- Double gear in the fine focus of a microscope, turning freely on a fixed, ground 3 mm pin. It reduces 3.5 to 1 at each of its two meshes.
- Datum: the gear case's floor, square to the pin. Both mating gears turn about one axis, 12.6 mm from the pin. All teeth are straight, module 0.4, 20°.
- It is driven by 14 teeth, profile shift +0.3, from 6.5 to 10 mm above the floor.
- It drives 49 teeth, shift −0.3, from 0.4 to 2.9 mm above the floor.
- Between them lies a crossbar, 3.3 to 6.3 mm above the floor. Its edge is 6.6 mm from the pin's axis.
- The next gear on the pin starts 9.6 mm above the floor.
- Worst load, with a knob forced against its stop: 1000 N mm / 9.8 mm = 102 N at the driven gear.
- 5,000 a year.

The crossbar decides the shape. A 49-tooth gear has a radius of 10.1 mm and would hit the bar, so it must sit above it. The 14-tooth gear, with a radius of 3.3 mm, passes beside the bar. I therefore make the small teeth 6.7 mm long, which lifts the large gear 0.6 mm clear. With 2.5 mm of large teeth the piece is 9.2 mm long and has 0.2 mm free at each end.

The small teeth take 102 N over the 2.5 mm that mesh: 102 / (2.5 x 0.4 x 0.35) = 290 MPa, with a form factor of 0.35. So the gear is hardened alloy steel, and metal injection moulding forms both sets of teeth in one piece. The large teeth see only 102 x 2.8 / 9.8 = 29 N.

A shift of +0.3 keeps the 14 teeth from being undercut and leaves 0.9 mm of wall over the bore. The large gear has −0.3 to match. The bore is honed to 3.03 mm, for a close running fit.

The model, in FreeCAD:

```python
"""Long gear. z = 0 is the end of the small teeth, 0.2 mm above the gear case's floor.

GEAR_Z and LONG_Z are heights from the middle of the microscope, 61 mm below that floor.
"""

import math
import FreeCAD as App
import Part
from FreeCAD import Vector

BACKLASH = 0.04
SMALL = (0.4, 14, 0.3)  # module, teeth, shift
LARGE = (0.4, 49, -0.3)
GEAR_Z = 64.4
SMALL_W = 3.5
LARGE_W = 2.5
LONG_Z = 61.2
LONG_W, GEAR_BORE = GEAR_Z + SMALL_W - LONG_Z, 3.03  # the bore is honed to run on the ground 3 mm pin


def polar(r, angle, z):
    return Vector(r * math.cos(math.radians(angle)), r * math.sin(math.radians(angle)), z)


def toothed(gear, z, width, turn=0):
    """An involute gear with a tooth at the angle turn."""
    module, teeth, shift = gear
    pitch, pressure = module * teeth / 2, math.radians(20)
    base, tip, root = pitch * math.cos(pressure), pitch + module * (1 + shift), pitch - module * (1.25 - shift)
    at_base = (math.pi / 2 + 2 * shift * math.tan(pressure)) / teeth - BACKLASH / 2 / pitch + math.tan(pressure) - pressure
    low = max(base, root)

    def flank(r, side, k):
        roll = math.acos(min(base / r, 1))
        return polar(r, turn + 360 * k / teeth + side * math.degrees(at_base - math.tan(roll) + roll), z)

    edges = []
    for k in range(teeth):
        edges += [
            Part.LineSegment(flank(root, -1, k), flank(low, -1, k)).toShape(),
            Part.Arc(flank(low, -1, k), flank((low + tip) / 2, -1, k), flank(tip, -1, k)).toShape(),
            Part.LineSegment(flank(tip, -1, k), flank(tip, 1, k)).toShape(),
            Part.Arc(flank(tip, 1, k), flank((low + tip) / 2, 1, k), flank(low, 1, k)).toShape(),
            Part.LineSegment(flank(low, 1, k), flank(root, 1, k)).toShape(),
            Part.LineSegment(flank(root, 1, k), flank(root, -1, (k + 1) % teeth)).toShape(),
        ]
    return Part.Face(Part.Wire(edges)).extrude(Vector(0, 0, width))


small_w = LONG_W
bore = GEAR_BORE

gear = toothed(SMALL, 0, small_w, 180 / SMALL[1]).fuse(toothed(LARGE, small_w, LARGE_W))
gear = gear.cut(Part.makeCylinder(bore / 2, 20, Vector(0, 0, -10)))

result = gear.removeSplitter()
Part.show(result)
```
